A laser scanner looks out through a slot cut round the nose of a robot's steel shell. This piece closes the slot's lower side and ties the cut shell together. Positions are from the robot's centre: x forward, y left; z is above the ground.

- Top face at z = 205; the scanner's window begins at z = 207.
- Shell: inner faces at x = 341 and y = ±238.5, corners R48.5.
- The slot's back wall, 1.5 mm sheet, stands on this piece. Its front face runs from (148, ±238.5) to (222, ±72.3) and straight across between.
- The scanner's body, 60 mm square at (256, 0), comes up from below. It is fixed to the frame and mustn't touch the shell.
- Indoors, wiped clean; 200 a year.

A flat plate is enough here: it lies below the light, fills the shell's outline and carries the back wall. It is 1.5 mm DC01 steel, laser cut with no bends, then welded in and powder coated with the shell.

- The front and sides follow the shell's inner face, R48.5 corners included. The plate so sets the nose's shape and braces it where the slot cuts it through.
- The rear edge runs parallel to the back wall, 5 mm behind its straight middle and 4.4 mm behind its slanting sides. That ledge gives room for the weld on the hidden side, out of the scanner's view.
- Behind the ledge the plate ends, so the space inside the robot stays free.
- A 64 mm square window with R6 corners leaves 2 mm round the scanner. It can be raised into place once the shell is on, and the two don't touch.

The model, in build123d:

```python
"""Slot floor. x and y are the robot's; z = 0 is the plate's underside, 203.5 above the ground."""

import math
from build123d import *

NOSE_X, FLANK_Y, CORNER_R, SKIN = 342.5, 240, 50, 1.5
INNER_Y = FLANK_Y - SKIN
SEAM_X = 94
SLOT_X = 148
SLOT_ANGLE, SLOT_APEX_X, SLOT_LAND = 24, 222, 5  # the back wall runs toward the scanner and passes straight behind it
SCANNER_X = 256
SCANNER_W = 60
SCANNER_GAP = 2


def u_line(start, x, y):
    """Along the right flank from x = start, across the nose at x, and back along the left flank."""
    return [(start, -y), (x, -y), (x, y), (start, y)]


def nose_plan(start, x, y, r, plane=Plane.XY):
    """What such a line encloses, with round corners at the nose."""
    with BuildSketch(plane) as plan:
        Polygon(*u_line(start, x, y), align=None)
        fillet(plan.vertices().group_by(Axis.X)[-1], r)
    return plan.sketch


SLOT_APEX_Y = INNER_Y - (SLOT_APEX_X - SLOT_X) / math.tan(math.radians(SLOT_ANGLE))


def slot_plan():
    """Floor and ceiling of the slot: inside the skin, and a welding land behind the back wall."""
    back = SLOT_LAND + SKIN
    with BuildSketch() as plan:
        add(nose_plan(SEAM_X, NOSE_X - SKIN, INNER_Y, CORNER_R - SKIN))
        Polygon((0, -INNER_Y), (SLOT_X - back, -INNER_Y), (SLOT_APEX_X - back, -SLOT_APEX_Y), (SLOT_APEX_X - back, SLOT_APEX_Y), (SLOT_X - back, INNER_Y), (0, INNER_Y), align=None, mode=Mode.SUBTRACT)
    return plan.sketch


with BuildPart() as floor:
    extrude(slot_plan(), amount=SKIN)
    with BuildSketch():
        with Locations((SCANNER_X, 0)):
            RectangleRounded(SCANNER_W + 2 * SCANNER_GAP, SCANNER_W + 2 * SCANNER_GAP, 6)
    extrude(amount=SKIN, mode=Mode.SUBTRACT)

result = floor.part
```
